You're designing the body that holds motor, rear bearing and brake in a robot joint; 300 a year.

Measure z from the gear plate's face. The plate has a Ø70 spigot, 2 high. The stator is Ø70, lies from z = 7 to 32 and is bonded in; its windings reach z = 36. Its air gap is 0.6 mm. The shaft's rear bearing, 30 × 42 × 7, ends at z = 45.5, takes thrust both ways and meets the brake there. The brake is held by three M3 on Ø62 at 45, 165 and 285°. An end bell, bore 70.2, is centred over the last 5 mm.

The joint's shell is bored Ø99; its inner flange, bored Ø80, seats at z = 6. On Ø90, ten M5 clamp shell and carrier to the plate at 15° and every 30° on, except at 105 and 285°, where M4 screws hold the unit together. At 0° and every 30° a Ø7 screw head must pass. Motor leads leave at 240°. The joint takes 200 N m.

Heat and a 0.6 mm air gap both point to one stiff aluminium body, so it is turned from 6061, then milled and drilled.

A Ø78 sleeve, bored 70.05, holds the stator with about 4 mm of wall and passes the shell's flange. A 1 mm ledge stops the stator at z = 32. The same bore slips over the plate's spigot, which puts the stator on the gear's axis.

The end wall is 8.5 mm thick. It takes the bearing's seat from the brake side, with a 1.5 mm lip in front, so the lip and the brake hold the bearing both ways. The brake's M3 threads go through the same wall.

In front, a Ø98 rim, 6 thick, is clamped under the shell. Ten M5 at 5 kN each, with a friction of 0.15, hold 340 N m. Twelve scallops, 8 wide, let the screw heads past. A 20 mm slot at 240° lets the leads out.

The model, in build123d:

```python
"""Large motor carrier. The gear plate's face lies at z = 44 here, so every height is 44 more than in the brief."""

import math
from types import SimpleNamespace
from build123d import *

XT30, MR30, MICRO_FIT, PICO_LOCK, GH, SH = (2.6, 5, 7), (2.6, 3.5, 7), (2.2, 3, 7), (1.1, 2, 3), (2.1, 1.25, 3), (1.6, 1, 3)


def port(kind, angle, mouth, side=0):
    """A side-entry socket on a round board, whose mouth lies along a ray and to its left."""
    return SimpleNamespace(kind=kind, z=kind[0], pitch=kind[1], depth=kind[2], angle=angle, mouth=mouth, side=side)


LARGE = SimpleNamespace(
    name="Large", od=106, bore=99, seat_bore=80, seat_t=6, window=74, shell_m=5, shell_hole=5.8,  # shell and its inner flange, whose holes are ISO 273 coarse
    screws=12, m=4, pcd=90, thread=9, pilot=80, tack=3, output_screw=30, shell_screw=20, unit_screw=12,  # bolt circle of the joint
    flange_t=6, web_d=72, web_z=3, hub_z=16.5, nose_seal=34, nose_seal_w=4, tube_d=21, tube_bore=16, tube_bearing=27,  # output flange and cable tube
    pitch_d=63.5, spline_d=82, spline_pcd=74, spline_bore=7.5, spline_screw=20, register=66, cam_d=45.2, cam_w=9,  # size 25 gear
    roller=4, race_d=76, race_z=13, race_step=17,  # output bearing
    hat_z=8.5, outer_z=23.5, spline_z=25, plate_z=37, carrier_z=44, seat_z=50, scallop=8,
    shaft_bore=23, journal=30, bearing_od=42, seal_od=37, washer_id=35, washer_t=0.5, nut_af=32,
    stator_d=70, stack=25, rim=2, gap_d=51, rotor_bore=40, stack_z=51, carrier_d=78,
    brake_d=70, brake_t=14, brake_pcd=62, motor_ring=48, output_ring=38, reader_d=53, reader_pcd=40, board_d=78, board_hole=18,
    reader_bore=28, steady_z=-1.5,  # the tube's bearing reaches into the reader, so that its lock ring stays 1.3 under the motor socket's pins
    outer=port(XT30, 0, 26.5), outer_bus=port(GH, 0, 32, 12), inner=port(XT30, 140, 18), inner_bus=port(GH, 40, 21), wrist=port(MICRO_FIT, 95, 16),
    motor=port(MR30, 240, 24.4, -4), sensor=port(SH, 240, 32, 7), brake=port(SH, 200, 32), encoder=port(SH, 326, 32),
    bridge_row=16.7, bridge_pitch=12, pad_l=38, pad_w=7,  # power stage and its gap pad
    annulus=44, lead=2.2, lead_r=37.4, lead_slot=20, notch=33, grommet_d=17.4, clamp_d=14, wave=3.5)  # cable ways
SMALL = SimpleNamespace(
    name="Small", od=85, bore=78, seat_bore=60, seat_t=5, window=54, shell_m=4, shell_hole=4.8,  # shell and its inner flange, whose holes are ISO 273 coarse
    screws=8, m=3, pcd=69, thread=6.5, pilot=60, tack=2.5, output_screw=25, shell_screw=16, unit_screw=10,  # bolt circle of the joint
    flange_t=5.5, web_d=52, web_z=0, hub_z=13, nose_seal=22, nose_seal_w=3, tube_d=13, tube_bore=10, tube_bearing=18,  # output flange and cable tube
    pitch_d=43.2, spline_d=62, spline_pcd=54, spline_bore=6.2, spline_screw=18, register=46, cam_d=30.3, cam_w=6.5,  # size 17 gear
    roller=3, race_d=56, race_z=11.5, race_step=14.5,  # output bearing
    hat_z=7.5, outer_z=19.5, spline_z=21, plate_z=31, carrier_z=37.5, seat_z=41.5, scallop=6.6,
    shaft_bore=14, journal=20, bearing_od=32, seal_od=26, washer_id=26.4, washer_t=0.4, nut_af=22,
    stator_d=50, stack=14, rim=1.6, gap_d=35, rotor_bore=26, stack_z=45, carrier_d=57,
    brake_d=52, brake_t=13, brake_pcd=45, motor_ring=34, output_ring=24, reader_d=36, reader_pcd=27, board_d=58, board_hole=13,
    reader_bore=16.5, steady_z=0.3,  # the tube's bearing lies above the reader
    outer=port(MICRO_FIT, 0, 19.5), outer_bus=port(GH, 0, 22.5, 9.3), inner=port(MICRO_FIT, 95, 14.5), inner_bus=port(GH, 155, 12),
    motor=port(PICO_LOCK, 240, 22.5, -1), sensor=port(PICO_LOCK, 240, 22.5, 4), brake=port(SH, 128, 23.3), encoder=port(SH, 326, 23.3),
    bridge_row=19, bridge_pitch=8.2, pad_l=26, pad_w=5,  # power stage and its gap pad
    annulus=34.5, lead=1.4, lead_r=27.8, lead_slot=14, notch=24.5, grommet_d=11, clamp_d=7.8, wave=2)  # cable ways
LEAD_IN = 0.5
GLUE = 0.05
SEAT_FIT = 0.01
GEAR_FIT = 0.02
GEAR_PILOT = 1.5
BEARING_W = 7
SEAL_W = 4
LIP = 1
WASHER_H = 1.6
CARRIER_LIP = 1.5
WINDING = 4
SEAM_GAP = 0.25
BOARD_T = 1.6
SPACER_L = 3
RING_TOP = 4
RING_T = 2
READ_GAP = 0.5
CHIP_T = 1
HUB_PILOT = 2
LOCK_T = 2
BELL_PILOT = 5
TUBE_BEARING_W = 4
BRAKE_ANGLES = (45, 165, 285)
SIGNAL_SLOT = 8
NOTCH_R = 3
WAVE_HUB = 2
BRAKE_HUB = 7
SHAFT_NUT_T = 4
RUN_OUT = 2.2
for j in (LARGE, SMALL):
    half = 180 / j.screws
    j.output_angles = [2 * half * k for k in range(j.screws)]  # screws to the neighbour, reached through the scallops
    j.land_angles = [a + half for a in j.output_angles]  # between the scallops
    j.tack_angles, j.dowel_angle = (half, 180 + half), 90 + half
    j.unit_angles = (90 + half, 270 + half)  # hold the unit together; their heads clock it in the shell
    j.shell_angles = [a for a in j.land_angles if a not in j.unit_angles]
    j.held_by = (j.shell_angles, j.shell_m), (j.unit_angles, j.m)
    j.flange_d = j.bore - 2 * SEAM_GAP
    j.brim_d, j.spline_pilot, j.bell_bore = j.flange_d - 2, j.register + 2, j.brake_d + 0.2
    j.spline_seat = j.carrier_z - j.m - 0.5
    j.seal_z = j.plate_z - GEAR_PILOT
    j.washer_z = j.seal_z + SEAL_W + LIP
    j.bearing_z, j.plate_back = j.washer_z + WASHER_H, j.carrier_z + 2
    j.lip_z = j.stack_z + j.stack + WINDING + 1
    j.rear_z = j.lip_z + CARRIER_LIP
    j.brake_z = j.rear_z + BEARING_W
    j.brake_top = j.brake_z + j.brake_t
    j.ring_top = j.brake_top + RING_TOP
    j.reader_z = j.ring_top + READ_GAP + CHIP_T
    j.ceiling = j.reader_z + BOARD_T
    j.tube_bearing_z, j.bell_top = j.ceiling + j.steady_z, j.ceiling + TUBE_BEARING_W
    j.board_z = j.bell_top + SPACER_L
    j.cam_end, j.nose_seal_z, j.grommet_z = j.seal_z - 1, j.hub_z - j.nose_seal_w, j.web_z - 1
    j.wave_z, j.rear_step, j.encoder_hub_z = j.cam_end - j.cam_w - WAVE_HUB, j.brake_z - 0.5, j.brake_z + BRAKE_HUB
    j.shaft_z, j.nose_end, j.shaft_end = j.nose_seal_z + 0.5, j.wave_z - SHAFT_NUT_T - 1, j.ring_top - RING_T - 0.5
    j.step, j.shaft_thread, j.nose, j.tube_journal = j.journal - 2, j.journal - 3, j.journal - 4, j.tube_d - 1
    j.step_start, j.step_end, j.rotor_end = j.wave_z + RUN_OUT, j.encoder_hub_z + HUB_PILOT, j.stack_z + j.stack + 1
    j.shaft_threads, j.hub_thread_z = [(j.nose_end, j.step_start - 1.2), (j.shaft_end, j.step_end + 1.2)], j.step_end + RUN_OUT
    j.lock_z = j.tube_bearing_z + TUBE_BEARING_W
    j.tube_thread = (j.lock_z + LOCK_T, j.lock_z - 1)
    j.notches = [(j.motor.angle, j.lead_slot), (j.brake.angle, SIGNAL_SLOT), (j.encoder.angle, SIGNAL_SLOT)]
CLEARANCE = {2: 2.4, 2.5: 2.9, 3: 3.4, 4: 4.5, 5: 5.5, 6: 6.6, 8: 9, 10: 11}
DOWN = (Align.CENTER, Align.CENTER, Align.MAX)


def polar(r, angle):
    return r * math.cos(math.radians(angle)), r * math.sin(math.radians(angle))


def circle_of(pcd, angles, z=0):
    return [Pos(*polar(pcd / 2, a), z) for a in angles]


def corners(profile):
    """(radius, z) of a turned profile, whose rows are (diameter, z) or (diameter, z, chamfer)."""
    points, out = [(row[0] / 2, row[1]) for row in profile], []
    for k, (here, row) in enumerate(zip(points, profile)):
        if len(row) == 2:
            out.append(here)
            continue
        for other in (points[k - 1], points[(k + 1) % len(points)]):
            part = row[2] / math.dist(here, other)
            out.append(tuple(a + (b - a) * part for a, b in zip(here, other)))
    return out


def section(profile):
    """The sketch of a turned profile, to revolve about z."""
    with BuildSketch(Plane.XZ) as sketch:
        with BuildLine():
            Polyline(*corners(profile), close=True)
        make_face()
    return sketch.sketch


def holes(places, d, depth):
    """Holes that go down each place's z."""
    with Locations(*places):
        Cylinder(d / 2, depth, align=DOWN, mode=Mode.SUBTRACT)


def scallops(j, low, high):
    with BuildSketch(Plane.XY.offset(low)) as notches:
        with PolarLocations(j.pcd / 2 + 5, j.screws):
            SlotCenterToCenter(10, j.scallop)
    extrude(notches.sketch, amount=high - low, mode=Mode.SUBTRACT)


def carrier_profile(j):
    """The rear bearing lies between the lip and the brake, and takes the gear's thrust both ways."""
    bore, shoulder, seat, pilot = j.stator_d + GLUE, j.stack_z + j.stack, j.bearing_od + SEAT_FIT, j.bell_bore - GEAR_FIT
    return [(bore, j.carrier_z, LEAD_IN), (j.bore - 1, j.carrier_z, 0.3), (j.bore - 1, j.seat_z, LEAD_IN), (j.carrier_d, j.seat_z),
            (j.carrier_d, j.brake_z - BELL_PILOT, 0.3), (pilot, j.brake_z - BELL_PILOT), (pilot, j.brake_z, LEAD_IN), (seat, j.brake_z, LEAD_IN), (seat, j.rear_z), (j.bearing_od - 4, j.rear_z),
            (j.bearing_od - 4, j.lip_z, 0.3), (j.stator_d - j.rim, j.lip_z), (j.stator_d - j.rim, shoulder), (bore, shoulder)]


def lead_slot(j):
    """Inner end and floor of the slot that lets the motor leads out."""
    return j.gap_d / 2 + 2, j.stack_z + j.stack + 1


def notches(slots, inner, low, high):
    """Slots, each with its angle and width, that run out through the rim from an inner end."""
    with BuildSketch(Plane.XY.offset(low)) as cuts:
        for angle, width in slots:
            with PolarLocations(inner + 15, 1, angle):
                RectangleRounded(30, width, NOTCH_R)
    extrude(cuts.sketch, amount=high - low, mode=Mode.SUBTRACT)


j = LARGE

with BuildPart() as carrier:
    revolve(section(carrier_profile(j)))
    scallops(j, j.carrier_z, j.seat_z)
    for angles, m in j.held_by:
        holes(circle_of(j.pcd, angles, j.seat_z), CLEARANCE[m], j.seat_z - j.carrier_z)
    holes(circle_of(j.brake_pcd, BRAKE_ANGLES, j.brake_z), 3, j.brake_z - j.lip_z)
    notches(j.notches[:1], *lead_slot(j), j.brake_z)

result = carrier.part
```
